The forearm of a robot turns about its own axis and carries the wrist. Distances run forward from the elbow along that axis.
- Bearings: 90 × 125 × 18 at 214 to 232 and 100 × 140 × 20 at 350 to 370, with an M85 × 2 nut behind. A hard seal sleeve follows, to 388.
- Rear end, at 190: a drive wheel with an 82 mm spigot hole, and eight M8 screws and two 8 mm dowels on a 65 mm circle. Inside: a 47 × 9 bearing with a 2.2 mm spring washer, then a 42 × 7 seal.
- A 34 mm shaft runs through.
- Front, at 772: the wrist's 236 × 172 face, 80 mm spigot hole, six M10 at 0 and ±30 across, ±72 high, a dowel 75 aside, and a 47 × 9 bearing.
- Hose eyes (two M4, 38 apart): at 620, 57 aside and 28 down; at 760, 118 aside.
- Calibration holes, 6 mm wide and 4 deep, on top: at 397, in line with the elbow's at 377 when the forearm stands at zero; at 760, 48 to each side.
- Load: 2.9 kN sideways at 960; 550 N m twist.
- 50 a year; damp.

A long hollow body with a wide flange at one end suits a sand casting on one core, and aluminium keeps the moving mass low. The journals are turned afterwards and the flange is milled.

The weak spot in bending is the shoulder at 388 mm: 2.9 kN × 0.572 m = 1.66 kN m. There the core is only 64 mm across inside a 100 mm journal, which leaves 18 mm of wall and 20 N/mm². A 3 mm fillet eases the corner. Further out the moment falls, so the wall thins to 11 mm and the outside tapers to 104 mm at 700 mm, before it spreads into the flange, 24 to 26 mm thick.

The journals step up from the rear: wheel spigot, nut thread, 90 mm seat, 100 mm seat. Both bearings and the sleeve therefore slide on from that end. The front spigot stands 5 mm proud and holds the shaft's front bearing. A cast pad gives the first hose eye a flat seat.

CAD program (FreeCAD, mm):

```python
"""Forearm. The origin lies on its axis, abreast of the elbow; forward is -y, aside is +x and up is +z."""

import math
import FreeCAD as App
import Part
from FreeCAD import Vector

DRAFT = 1.5
STOCK = 3  # left on the machined faces of castings
PRINT = 35  # length of a core print
PLAY = 0.04  # comes off a spigot that is pushed home by hand
BIG_PLAY = 0.14  # the same on the milled spigot for the wrist
TAP_PAST, RUN_OUT = 1.5, 2  # in pitches: the tap goes past the screw, and the drill past the tap
PITCH = {3: 0.5, 4: 0.7, 5: 0.8, 6: 1, 8: 1.25, 10: 1.5, 12: 1.75}
TAP_DRILL = {3: 2.5, 4: 3.3, 5: 4.2, 6: 5, 8: 6.8, 10: 8.5, 12: 10.2}
DOWEL_D = 8
DOWEL_HOLE = 10
MARK_D, MARK_DEPTH = 6, 4  # calibration holes: a pair stands in line when its axis is at zero
TUBE_BEARING_D, TUBE_BEARING_WIDTH = 47, 9
NOSE_BEARING_BORE = 100
TAIL_BEARING_BORE = 90
TAIL_SEAL_D, TAIL_SEAL_WIDTH = 42, 7
SEAL_ROOM = 0.5
TUBE_WAVE_FITTED = 2.2  # behind a shaft's floating bearing

TAIL_BEARING_Y = -214  # its rear face, which leaves 20 for the lock nut in the roll wheel's dish
NOSE_SHOULDER = -350
ROLL_PLANE = -177
FOREARM_ROWS = ((66, 388, 3), (64, 470), (52, 700, 60), (60, 742, 14), (80, 750))  # radius, along, blend
FOREARM_TAIL, TAIL_SPIGOT = -190, (82, 4)
TAIL_HOLES_R, TAIL_HOLES_COUNT, TAIL_SCREW = 32.5, 10, 8  # the roll wheel's eight screws and two dowels
NUT_D = 85
NECK_CORE, NECK_FILLET = 64, 3  # the wall stays thick past the shoulder of the nose bearing, where the forearm is bent most
EYE_FOOT = (48, 16, 4)
EYE_SPAN = 38
EYE_PAD = (57, -620, -28)
FOREARM_WALL, FOREARM_FACE, FOREARM_FLANGE = 11, -772, 24
WRIST_FLANGE, WRIST_CORNER, WRIST_SPIGOT, WRIST_FALL = (118, 86), 56, (80, 5), 2.5
FLANGE_SPOT = (48, -760)  # a hole each side on top of the flange
WRIST_SCREWS, WRIST_DOWEL = [(x, z) for z in (-72, 72) for x in (-30, 0, 30)], (75, 0)
RIGHT = Vector(1, 0, 0)
LEFT = Vector(-1, 0, 0)
REAR = Vector(0, 1, 0)
FRONT = Vector(0, -1, 0)
DOWN = Vector(0, 0, -1)


def outline(points, bevel=False):
    """A wire through the points; a third number rounds that corner, or chamfers it."""
    runs = []
    for before, point, after in zip([points[-1], *points], points, [*points[1:], points[0]]):
        at, size = Vector(point[0], point[1], 0), point[2] if len(point) > 2 else 0
        a, b = ((Vector(other[0], other[1], 0) - at).normalize() for other in (before, after))
        half = a.getAngle(b) / 2
        reach = size if bevel else size / math.tan(half)
        middle = at + (a + b).normalize() * (size / math.sin(half) - size) if size and not bevel else None
        runs.append((at + a * reach, middle, at + b * reach))
    edges = []
    for (start, middle, end), (onward, _, _) in zip(runs, [*runs[1:], runs[0]]):
        if (end - start).Length > 1e-6:
            edges.append(Part.Arc(start, middle, end).toShape() if middle is not None else Part.makeLine(start, end))
        if (onward - end).Length > 1e-6:
            edges.append(Part.makeLine(end, onward))
    return Part.Wire(edges)


def revolved(points, bevel=True):
    """Revolves a section (radius, along) about the forearm's axis. Turned sections have chamfers, cast ones blends."""
    section = outline([(p[0], -p[1], *p[2:]) for p in points], bevel)
    return Part.Face(section).revolve(Vector(0, 0, 0), REAR, 360)


def ridged(shape, way, at, size=600):
    """Cuts off what lies beyond a shallow ridge along x = 0: the draft of a face that stands along the pull."""
    fall = size * math.tan(math.radians(1.1))
    section = [(-size, -fall), (0, 0), (size, -fall), (size, size), (-size, size)]
    points = [RIGHT * x + way * (at + y) + DOWN * size for x, y in section]
    beyond = Part.Face(Part.makePolygon([*points, points[0]])).extrude(Vector(0, 0, 2 * size))
    return shape.cut(beyond)


def drilled(shape, places, way, d, depth):
    for at in places:
        shape = shape.cut(Part.makeCylinder(d / 2, depth, at, way))
    return shape


def bored(shape, along, way, d, depth, lead=1):
    """A seat that starts there along the axis, with its lead-in."""
    ahead = -way.y
    return shape.cut(revolved([(0, along), (d / 2 + lead, along), (d / 2, along + ahead * lead),
                               (d / 2, along + ahead * depth), (0, along + ahead * depth)]))


def tapped(shape, places, way, size, grip, length):
    """Threaded holes for screws of that length; grip is what they clamp."""
    depth = math.ceil(length - grip + TAP_PAST * PITCH[size])
    shape = drilled(shape, places, way, size, depth)
    return drilled(shape, places, way, TAP_DRILL[size], depth + RUN_OUT * PITCH[size])


def rounded(width, height, radius):
    return outline([(x * width / 2, y * height / 2, radius) for x, y in ((-1, -1), (1, -1), (1, 1), (-1, 1))])


def drafted(width, height, radius, forth):
    """A rounded block on the parting, with draft."""
    inset = forth * math.tan(math.radians(DRAFT))
    top = rounded(width - 2 * inset, height - 2 * inset, radius - inset)
    top.translate(Vector(0, 0, forth))
    return Part.makeLoft([rounded(width, height, radius), top], True, True)


TAIL_SEAT = TUBE_BEARING_WIDTH + TUBE_WAVE_FITTED  # depths from the tail's end
TAIL_SEAL_SEAT = TAIL_SEAT + SEAL_ROOM + TAIL_SEAL_WIDTH
TAIL_CORE, NOSE_CORE = TAIL_SEAL_D - 5, TUBE_BEARING_D - 7


def wrist_flange(rear, front):
    """The oblong flange between forearm and wrist, from y = rear to front at its middle."""
    half, high = WRIST_FLANGE
    side = high - WRIST_FALL
    face = Part.Face(outline([(0, -high), (half, -side, WRIST_CORNER), (half, side, WRIST_CORNER),
                              (0, high), (-half, side, WRIST_CORNER), (-half, -side, WRIST_CORNER)]))
    face.rotate(Vector(0, 0, 0), RIGHT, 90)
    face.translate(Vector(0, rear + 5, 0))
    flange = face.extrude(FRONT * (rear - front + 10))
    flange = ridged(flange, REAR, rear)
    return ridged(flange, FRONT, -front)


def forearm_journals():
    """The turned tail: the roll wheel's spigot, lock nut thread, tail bearing, and the seat of nose bearing and seal sleeve."""
    spigot, thread_start, nut, nose = (TAIL_SPIGOT[0] - PLAY) / 2, TAIL_SPIGOT[1] + 0.5 - FOREARM_TAIL, -TAIL_BEARING_Y, -NOSE_SHOULDER
    tail, neck = TAIL_BEARING_BORE / 2, NOSE_BEARING_BORE / 2
    return [(spigot, -FOREARM_TAIL, 0.8), (spigot, thread_start), (NUT_D / 2, thread_start, 1), (NUT_D / 2, nut - 2), (NUT_D / 2 - 1.5, nut - 2), (NUT_D / 2 - 1.5, nut + 2), (tail, nut + 2, 1),
            (tail, nut + 24), (neck - 1, nut + 34), (neck - 1, nose - 3), (neck, nose - 1), (neck, FOREARM_ROWS[0][1])]


def forearm_casting():
    start = FOREARM_ROWS[0][1]
    body = revolved([(0, -FOREARM_TAIL - 10), (TAIL_BEARING_BORE / 2 + STOCK, -FOREARM_TAIL - 10), (NOSE_BEARING_BORE / 2 + STOCK, 240), (NOSE_BEARING_BORE / 2 + STOCK, start - 30),
                     (FOREARM_ROWS[0][0], start - 3), *FOREARM_ROWS[1:], (FOREARM_ROWS[-1][0], -FOREARM_FACE - 5), (0, -FOREARM_FACE - 5)], bevel=False)
    flange = wrist_flange(FOREARM_FACE + FOREARM_FLANGE + 2, FOREARM_FACE - WRIST_SPIGOT[1] - 4)
    pad = drafted(EYE_FOOT[0] + 4, EYE_FOOT[1] + 6, 4, EYE_PAD[0])
    pad.Placement = App.Placement(Vector(0, EYE_PAD[1], EYE_PAD[2]), App.Rotation(Vector(0, 1, 0), 90))
    return body.fuse(flange).fuse(pad).removeSplitter()


def forearm_core():
    neck, tail, face = NOSE_CORE / 2, -FOREARM_TAIL, -FOREARM_FACE
    return revolved([(0, tail - 2 * PRINT), (TAIL_CORE / 2, tail - 2 * PRINT), (TAIL_CORE / 2, tail + 24), (NECK_CORE / 2, tail + 56, 10), (NECK_CORE / 2, FOREARM_ROWS[0][1] + 12, 20),
                     *((radius - FOREARM_WALL, along, 20) for radius, along, *_ in FOREARM_ROWS[1:3]), (40, face - 34, 10), (neck, face - 12), (neck, face + 2 * PRINT), (0, face + 2 * PRINT)], bevel=False)


start, face, (spigot, rise) = FOREARM_ROWS[0][1], -FOREARM_FACE, WRIST_SPIGOT
forearm = forearm_casting().cut(forearm_core())

# the tail
journals = forearm_journals()
forearm = forearm.cut(revolved([(0, 100), (0, -FOREARM_TAIL), *journals, (80, start), (80, 100)]))
neck_edges = [e for e in forearm.Edges
              if isinstance(e.Curve, Part.Circle)
              and abs(e.Curve.Center.y + start) < 0.1
              and abs(e.Curve.Radius - NOSE_BEARING_BORE / 2) < 0.1]
forearm = forearm.makeFillet(NECK_FILLET, neck_edges)
forearm = bored(forearm, -FOREARM_TAIL, FRONT, TUBE_BEARING_D, TAIL_SEAT, 0.5)
forearm = bored(forearm, -FOREARM_TAIL + TAIL_SEAT, FRONT, TAIL_SEAL_D, TAIL_SEAL_SEAT - TAIL_SEAT, 0.4)
roll_bolts, roll_pins = [], []
for k in range(TAIL_HOLES_COUNT):
    angle = 2 * math.pi * k / TAIL_HOLES_COUNT
    at = Vector(TAIL_HOLES_R * math.cos(angle), FOREARM_TAIL, TAIL_HOLES_R * math.sin(angle))
    (roll_bolts if k % (TAIL_HOLES_COUNT // 2) else roll_pins).append(at)
forearm = tapped(forearm, roll_bolts, FRONT, TAIL_SCREW, ROLL_PLANE - FOREARM_TAIL, 30)
forearm = drilled(forearm, roll_pins, FRONT, DOWEL_D, DOWEL_HOLE)

# the face for the wrist
forearm = forearm.cut(revolved([(0, face + rise), ((spigot - BIG_PLAY) / 2, face + rise, 1), ((spigot - BIG_PLAY) / 2, face), (200, face), (200, face + 20), (0, face + 20)]))
forearm = bored(forearm, face + rise, REAR, TUBE_BEARING_D, TUBE_BEARING_WIDTH, 0.5)
forearm = drilled(forearm, [Vector(x, FOREARM_FACE, z) for x, z in WRIST_SCREWS], REAR, 10, FOREARM_FLANGE + 8)
forearm = drilled(forearm, [Vector(WRIST_DOWEL[0], FOREARM_FACE, WRIST_DOWEL[1])], REAR, DOWEL_D, DOWEL_HOLE)

for x, y, z in (EYE_PAD, (WRIST_FLANGE[0], FLANGE_SPOT[1], 0)):
    eye_bolts = [Vector(x, y, z + side * EYE_SPAN / 2) for side in (-1, 1)]
    forearm = tapped(forearm, eye_bolts, LEFT, 4, EYE_FOOT[2], 12)

marks = [Vector(0, -start - 9, FOREARM_ROWS[0][0]), *(Vector(side * FLANGE_SPOT[0], FLANGE_SPOT[1], WRIST_FLANGE[1] - 1) for side in (-1, 1))]
forearm = drilled(forearm, [at - DOWN * 2 for at in marks], DOWN, MARK_D, MARK_DEPTH + 2)

result = forearm
Part.show(result)
```
